In a drone's tail this part carries the power electronics, about half a kilogram, under the frame. The tail's cover and pan, about half a kilogram more with their fittings, are screwed to this part alone. With the rear bulkhead's middle as datum, x to the tail: M6 threads in the bulkhead's underside at x 0, 58 and 104 mm to each side; M4 pillars from the cover at x 71, 126 mm out, and x 113, 104 mm out, on both sides; a busbar carrier with screws on the centreline at x 66 and 99; and a circuit board on four standoffs, on a 66 × 62 mm pattern centred at x 65, 83 mm to the left. A 16 mm connector stands upright at x 109, 36 mm to the right, on a pan that slides in from the tail. The covers leave 120 mm to each side at the tail and end at x 130. 100 a year, damp air.

The load is small and all fixings lie in one plane, so a flat sheet will do: 5052-H32, 2 mm, laser-cut without bends. The alloy stands damp air bare, and the sheet is thick enough to clinch standoffs into.

It is held by four 6.6 mm holes under the bulkhead. Four 4.5 mm holes at the pillars take cover and pan, which hang on the sheet and don't support it, so it is a cantilever. About 10 N in all, some 70 mm behind the bulkhead, gives 700 N mm; the sheet is 238 mm wide there, with a section modulus of 238 × 2² / 6 = 159 mm³, so the stress is 4.4 N/mm², against a yield of at least 160. The sag at the load is about 0.1 mm. 2 mm is enough. The outline follows these points: 129 mm long, 266 mm across at the front pillars and 222 mm at the tail, where the covers close in. Two more 4.5 mm holes take the busbar carrier and four of 4.2 mm the standoffs.

The connector arrives with the pan, from behind. A closed hole would block it, so there is a notch 18 mm wide, open to the tail and 21 mm deep, with 1 mm of room each side of the connector. Outer corners have R3.

The part in CadQuery (millimetres):

```python
"""Rear tray. x counts from the drone's middle toward the tail, so the rear bulkhead's middle is at x = 261; y is to the left as one looks toward the tail; z = 0 is the sheet's underside."""

import cadquery as cq

BOTH = (-1, 1)
CLEAR = {3: 3.4, 4: 4.5, 5: 5.5, 6: 6.6}  # ISO 273 medium
BULK_END = 261
PAYLOAD_Y = (58, 104)  # four M6 holes under each bulkhead
SHEET_T = 2
REAR_POSTS = [(x, j * y) for x, y in ((332, 126), (374, 104)) for j in BOTH]
PAN_END = 391
OUTLET_AT = (370, -36)
OUTLET_D = 16
REAR_TRAY = [(253, 114), (284, 124), (322, 133), (340, 133), (382, 111)]
POWER_BOARD_AT = (326, 83)
POWER_HOLES = [(i * 33, j * 31) for i in BOTH for j in BOTH]
BUS_X = (327, 360)
BUS_SCREWS = [(x, 0) for x in BUS_X]


def mirrored(half):
    """A whole outline from the half of it that lies at +y."""
    return [*half, *((x, -y) for x, y in reversed(half))]


def rear_tray_holes():
    return {
        CLEAR[6]: [(BULK_END, j * y) for j in BOTH for y in PAYLOAD_Y],
        CLEAR[4]: REAR_POSTS + BUS_SCREWS,
        4.2: [(POWER_BOARD_AT[0] + x, POWER_BOARD_AT[1] + y) for x, y in POWER_HOLES],
    }


def tray(plan, drilled):
    part = cq.Workplane("XY").polyline(mirrored(plan)).close().extrude(SHEET_T).edges("|Z").fillet(3)
    for d, places in drilled.items():
        part = part.faces(">Z").workplane(origin=(0, 0, 0)).pushPoints(places).hole(d)
    return part


(x, y), half = OUTLET_AT, OUTLET_D / 2 + 1
outlet = (
    cq.Workplane("XY", origin=(x - half, y - half, 0))
    .box(PAN_END - (x - half), 2 * half, SHEET_T, centered=False)
    .edges("|Z")
    .fillet(5)
)

result = tray(REAR_TRAY, rear_tray_holes()).cut(outlet)
```
